Three identical pivots, one in the neck and one in each elbow of a toy robot, make 600 pins a year. One end is held fast in a nylon link, in a pocket 5.9 mm wide and 2.5 mm deep; the pocket's mouth is the datum.

The next link turns on the other end, in a 4 mm H8 bore that begins 0.3 mm from the datum. In the elbow this bore opens on the arm's inner side, 6.5 mm from the datum, and the pin must not stick out. A 2.5 × 1 mm O-ring on the pin gives the friction and needs a squeeze of about a quarter. A 1 mm steel cross pin in the turning link passes 1.75 mm beside the axis, 4.5 mm from the datum. It must hold the link on under a 90 N pull, yet let it turn freely. A push at the hand bends the pivot by up to 290 N mm. The whole toy is light, so weight counts.

Strength at the ring's groove settles the material. The groove must be 2.5 mm across to squeeze a 1 mm cord into 0.75 mm, and there 290 N mm gives 290 / 1.53 = 189 MPa nominal. Aluminium 7075-T6 yields at 503 MPa and weighs about a third of steel. The pin is turned from bar in one setting with both grooves, so they run true to the journal.

The journal is 3.96 mm thick, for 0.04 mm of play, and 6.3 mm long, so it ends 0.2 mm inside the elbow. The fast end is 6 mm across and 2.5 mm long, and is knurled to grip the nylon as it is pressed in.

The second groove is 2.2 mm across and 1.15 mm wide. The cross pin passes through it with 0.15 mm to spare over its floor, and still catches 0.7 mm of the land beyond. That land is 1.2 mm long. Both ends are chamfered by 0.3 mm.

The model, in CadQuery:

```python
"""Small pivot pin."""

import cadquery as cq

SMALL_D, LARGE_D = 4, 6.5  # reamed bores: in neck and arms; in shoulder turn, hips and knees
RUN_PLAY = 0.04  # off the pin's diameter
JOURNAL_L = 6.3
GLAND = 0.75
RING_Z, RING_W = {SMALL_D: 2, LARGE_D: 1.6}, 1.4  # where the ring's groove begins, and its width
CROSS_D = {SMALL_D: 1, LARGE_D: 1.5}
CROSS_IN, CROSS_PLAY = 0.25, 0.15  # their axis lies so far inside the bore; along their groove and over its floor
TIP_LAND = 1.2
LEAD_IN = 0.3
STUB_D, STUB_L = {SMALL_D: 6, LARGE_D: 7}, {SMALL_D: 2.5, LARGE_D: 3.4}  # the knurled end, pressed in warm like an insert


def groove_d(d):
    return d - 2 * GLAND


def cross_groove_d(d):
    return d - CROSS_D[d] - 2 * (CROSS_IN + CROSS_PLAY)


def grooves(d, ring_z, length=None):
    """(from z, to z, diameter) of a journal's grooves: the ring's and, where it has a free end, the cross pin's."""
    found = [(ring_z, ring_z + RING_W, groove_d(d))]
    if length:
        found.append((length - TIP_LAND - CROSS_D[d] - CROSS_PLAY, length - TIP_LAND, cross_groove_d(d)))
    return found


def turned_pin(steps, cuts):
    """A pin of steps (from z, to z, diameter), less its grooves, chamfered at both ends."""
    pin = cq.Workplane("XY")
    for z0, z1, d in steps:
        pin = pin.union(cq.Workplane("XY", origin=(0, 0, z0)).circle(d / 2).extrude(z1 - z0))
    for z0, z1, d in cuts:
        pin = pin.cut(cq.Workplane("XY", origin=(0, 0, z0)).circle(d * 3 / 2).circle(d / 2).extrude(z1 - z0))
    return pin.faces("<Z or >Z").edges().chamfer(LEAD_IN)


SMALL_PIN = (
    [(-STUB_L[SMALL_D], 0, STUB_D[SMALL_D]), (0, JOURNAL_L, SMALL_D - RUN_PLAY)],
    grooves(SMALL_D, RING_Z[SMALL_D], JOURNAL_L),
)

result = turned_pin(*SMALL_PIN)
```
